This gear drives the rear axle of a solar toy car at a fifth of the motor's speed.

Datum: inner face of the right side rail, on the axle's centre line. The axle is plain 2 mm steel wire and is pushed through the gear toward that rail by hand, with less than 90 N. The pinion has 10 teeth, module 0.5, 20°, and lies 8.15 to 13.15 mm from the rail, with its centre 15.1 mm above the axle. The floor board has an opening for the gear, 8.5 to 12.5 mm from the rail and 28.5 mm long; the board's underside runs 5.1 mm above the axle. The ground is 17 mm below.

The axle floats 1 mm endways in all, and the gear must never touch the opening's sides. The rail should serve as its stop during assembly. Peak torque 2.1 mN·m, 500 rpm, dry, in sunlight. 20,000 a year.

A 5 : 1 ratio on ten teeth means 50 teeth, 26 mm across at module 0.5, which clears the ground by 4 mm. The tooth load is only 2.1 / 12.5 = 0.17 N, so a face of 1.5 mm in UV-stabilised PP is enough, and moulding gives the teeth directly.

The hub does the placing. It reaches 9.25 mm from the teeth toward the rail and stands 0.5 mm off it at mid-play. The teeth then run in the middle of the opening, 0.75 mm clear at either end of the float.

A bore tight over all its 10.75 mm would be too stiff for a hand. Only the last 1.5 mm, in the hub's tip, is 1.95 mm; the axle first slides through a guide of 2.02 mm and more. The estimated push is 45 N. The hub is 5 mm across, tapers 1° to leave the mould, and has a 0.6 mm fillet at the teeth.

The model, in build123d:

```python
"""Axle gear. z = 0 is the face of the teeth on the hub's side, 9.75 from the right rail at mid-play; +z points to that rail.
The axle enters under the teeth, and the land is in the tip of the hub."""

import math
from build123d import *

AXLE_CHAMFER = 0.3
PRESS_BORE = 1.95
LAND = 1.5
GUIDE_BORE, BORE_DRAFT = 2.02, 0.5  # next to the land, and the angle at which it opens toward its mouth
END_PLAY = 1
HUB_FILLET = 0.6
MODULE, PRESSURE_ANGLE, ROOT_FILLET = 0.5, 20, 0.15
GEAR_TEETH = 50
BACKLASH = 0.06
GEAR_W, GEAR_HUB_D, GEAR_HUB_DRAFT = 1.5, 5, 1
DECK_W = 55
RIB_X = 17
GEAR_X = -RIB_X
GEAR_FACE_X = GEAR_X - GEAR_W / 2
GEAR_HUB_LEN = (DECK_W - END_PLAY) / 2 + GEAR_FACE_X  # it reaches the right rail, which sets the gear on its axle


def polar(radius, angle):
    return radius * math.cos(angle), radius * math.sin(angle)


def press_bore(length, land):
    """The bore for a 2 mm shaft, from z = 0 down: the tight land, a ramp, the guide and its lead-in."""
    tight, guide = PRESS_BORE / 2, GUIDE_BORE / 2
    guide_top, guide_foot = -land - AXLE_CHAMFER, AXLE_CHAMFER - length
    mouth = guide + (guide_top - guide_foot) * math.tan(math.radians(BORE_DRAFT))
    with BuildPart(mode=Mode.PRIVATE) as bore:
        with BuildSketch(Plane.XZ):
            Polygon((0, 0), (0, -length), (mouth + AXLE_CHAMFER, -length), (mouth, guide_foot), (guide, guide_top),
                    (tight, -land), (tight, 0), align=None)
        revolve(axis=Axis.Z)
    return bore.part


def spur_outline(teeth):
    """Involute teeth, one of them on +x; below the base circle the flanks are radial."""
    pitch_r = MODULE * teeth / 2
    base_r = pitch_r * math.cos(math.radians(PRESSURE_ANGLE))
    root_r, tip_r = pitch_r - 1.25 * MODULE, pitch_r + MODULE

    def involute(r):
        pressure = math.acos(min(base_r / r, 1))
        return math.tan(pressure) - pressure

    def half_angle(r):
        return (math.pi * MODULE / 2 - BACKLASH) / (2 * pitch_r) + involute(pitch_r) - involute(r)

    start_r = max(base_r, root_r)
    flank = [(r, half_angle(r)) for r in (start_r, (start_r + tip_r) / 2, tip_r)]
    foot, step = flank[0][1], 2 * math.pi / teeth
    with BuildSketch(mode=Mode.PRIVATE) as outline:
        with BuildLine():
            for k in range(teeth):
                at = k * step
                for side in (-1, 1):
                    ThreePointArc(*[polar(r, at + side * a) for r, a in flank])
                    if start_r > root_r:
                        Line(polar(root_r, at + side * foot), polar(start_r, at + side * foot))
                Line(polar(tip_r, at - flank[2][1]), polar(tip_r, at + flank[2][1]))
                Line(polar(root_r, at + foot), polar(root_r, at + step - foot))
        make_face()
        fillet([v for v in outline.vertices() if math.hypot(v.X, v.Y) < root_r + 0.01], ROOT_FILLET)
    return outline.sketch


with BuildPart() as gear:
    extrude(spur_outline(GEAR_TEETH), amount=GEAR_W, dir=(0, 0, -1))
    with BuildSketch():
        Circle(GEAR_HUB_D / 2)
    extrude(amount=GEAR_HUB_LEN, taper=GEAR_HUB_DRAFT)
    fillet(gear.faces().filter_by(Axis.Z).sort_by(Axis.Z)[1].inner_wires()[0].edges(), HUB_FILLET)
    with Locations((0, 0, GEAR_HUB_LEN)):
        add(press_bore(GEAR_W + GEAR_HUB_LEN, LAND), mode=Mode.SUBTRACT)

result = gear.part
```
